**Rear end of a small rover's inner frame**

- Datum: inner face, at the height of the wheel axle; x across, y up, z aft.
- Side frames: 6 mm thick, end on to the datum at x = ±41. Each has M3 threads at y = ±8 and a 3 mm dowel at y = 0, which stands out 3.5 mm.
- Tail: four posts on a 64 × 14 mm pattern round the datum, 8 mm bodies with 5 mm pilots 2 mm long, M3 screws. They pull with 100 N in all, in jerks 315 N.
- Body shells: M3 screws at 45 degrees, up and down, through (±35.5, 29, 5.5) and (±35.5, -24, 5.5).
- Battery: two lugs on top at x = ±24, y = 15, z = 4, M3 from above. Cells lie 1.8 mm ahead of the datum.
- A 2 mm cable arrives from aft at x = 0, y = 0 and must rise to the boards above.
- Shell's stern wall: z = 14. Its rim, from y = 11 to 24, reaches in to z = 9.7, and to z = 8.9 at x = ±44.5, where its corners curve forward. Pockets for sockets stand beside the plate, from x = ±45.25 outward and z = 1 aft, between y = -18.5 and 12.
- 3 a year.

Tail, shells, battery and side frames all meet here, so one stiff piece of metal joins them. It is milled from 7075, 8 mm thick and 89 × 30 mm without its horns.

The tail's posts stand 9 mm inboard of the side frames. A jerk bends the plate with 158 N × 9 mm = 1.4 N m, about 12 MPa in the 11 × 8 mm section left under the cable's notch. Counterbores of 5 mm centre the posts.

Four horns, 8 mm wide, reach up and down to the shells. Their tips are bevelled at 45 degrees, so that the slanted screws meet a square face.

The cable is 2 mm thick and the cells leave only 1.8 mm, so it can't rise in front of the plate. An 8 mm notch, open at the top, lets it turn upward within the plate's thickness.

The frame screws' heads are sunk 3.5 mm, and blind dowel holes trap the dowels.

The part in CadQuery (millimetres):

```python
"""Rear crossmember."""

import math
import cadquery as cq

SHELL_SCREW_X = 35.5
ROOT_HOLES = (64, 14)
POST_NECK = 5
POST_PILOT = 2
FRAME_IN = 38
FRAME_T = 6
FRAME_MID = FRAME_IN + FRAME_T / 2
END_SCREW_Z, END_TAP = 8, 6.5
CROSS_T, CROSS_H, CROSS_HALF, CROSS_BEVEL = 8, 30, 44.5, 1.2
CROSS_SEAT, CROSS_SEAT_W = 3.5, 6.5              # sunk seats of the frame screws
CROSS_NOTCH = 8                                  # for the cable, open upward
HORN_W, HORN_TIP, HORN_HOLE, HORN_ROOT = 8, 2, 2.5, 3.5
REAR_HORNS = (29, -24)
DOWEL_DEEP = 4.5                                 # blind on both sides, so that no dowel can walk out
LEAD = 0.3                                       # lead-in chamfers
LUG_X = 24
THREAD_PITCH = {2: 0.4, 2.5: 0.45, 3: 0.5, 4: 0.7}
CLEARANCE = {2: 2.4, 2.5: 2.9, 3: 3.4}


def corners(width, height):
    return [(i * width / 2, j * height / 2) for i, j in ((-1, -1), (1, -1), (1, 1), (-1, 1))]


def facing(at, way):
    """A workplane whose z points the given way."""
    return cq.Workplane(cq.Plane(origin=at, xDir=(1, 0, 0), normal=way))


def drill_depth(d, depth):
    """Full-diameter depth of the core hole under a blind thread."""
    return depth + 3 * THREAD_PITCH[d]


CROSS_SCREWS = corners(2 * FRAME_MID, 2 * END_SCREW_Z)
CROSS_DOWELS = [(s * FRAME_MID, 0) for s in (-1, 1)]
LUG_HOLES = [(s * LUG_X, 0) for s in (-1, 1)]
OUTSIDE = facing((0, 0, CROSS_T), (0, 0, 1))


def crossmember(horns, notch):
    """What this crossmember shares with the frame's front one: seats for the frame screws, dowel holes, and ends and four horns bevelled for the shells. z is outward."""
    top, bottom = horns[0] + HORN_TIP, horns[1] - HORN_TIP
    member = (
        cq.Workplane("XY")
        .rect(2 * CROSS_HALF, CROSS_H)
        .extrude(CROSS_T)
        .pushPoints([(s * SHELL_SCREW_X, (top + bottom) / 2) for s in (-1, 1)])
        .rect(HORN_W, top - bottom)
        .extrude(CROSS_T)
    )
    member = (
        member.edges("|Z")
        .filter(lambda e: abs(abs(e.Center().y) - CROSS_H / 2) < 0.01 and abs(e.Center().x) < CROSS_HALF - 0.01)
        .fillet(HORN_ROOT)
    )
    member = member.faces(">Z").edges("<X or >X").chamfer(CROSS_BEVEL)
    member = member.faces(">Z").edges("<Y or >Y").chamfer(HORN_TIP + HORN_HOLE)
    member = member.cut(
        cq.Workplane("XY").center(0, CROSS_H / 2).slot2D(CROSS_H + notch, notch, 90).extrude(CROSS_T)
    )
    member = (
        member.copyWorkplane(OUTSIDE)
        .pushPoints([(x + math.copysign(CROSS_SEAT_W / 2, x), y) for x, y in CROSS_SCREWS])
        .slot2D(2 * CROSS_SEAT_W, CROSS_SEAT_W)
        .cutBlind(-CROSS_SEAT)
        .pushPoints(CROSS_SCREWS)
        .hole(CLEARANCE[3], CROSS_T)
        .copyWorkplane(facing((0, 0, 0), (0, 0, -1)))
        .pushPoints(CROSS_DOWELS)
        .cskHole(3, 3 + 2 * LEAD, 90, DOWEL_DEEP)
    )
    for z in horns:
        member = (
            member.copyWorkplane(facing((0, z, CROSS_T - HORN_HOLE), (0, math.copysign(1, z), 1)))
            .pushPoints([(s * SHELL_SCREW_X, 0) for s in (-1, 1)])
            .hole(3, 1.25 * CROSS_T)
        )
    return member


result = (
    crossmember(REAR_HORNS, CROSS_NOTCH)
    .copyWorkplane(OUTSIDE)
    .pushPoints(corners(*ROOT_HOLES))
    .hole(3, CROSS_T)
    .pushPoints(corners(*ROOT_HOLES))
    .cskHole(POST_NECK, POST_NECK + 2 * LEAD, 90, POST_PILOT + 0.2)
    .copyWorkplane(facing((0, CROSS_H / 2, CROSS_T / 2), (0, 1, 0)))
    .pushPoints(LUG_HOLES)
    .cboreHole(3 - THREAD_PITCH[3], 3, END_TAP, drill_depth(3, END_TAP))
)
```
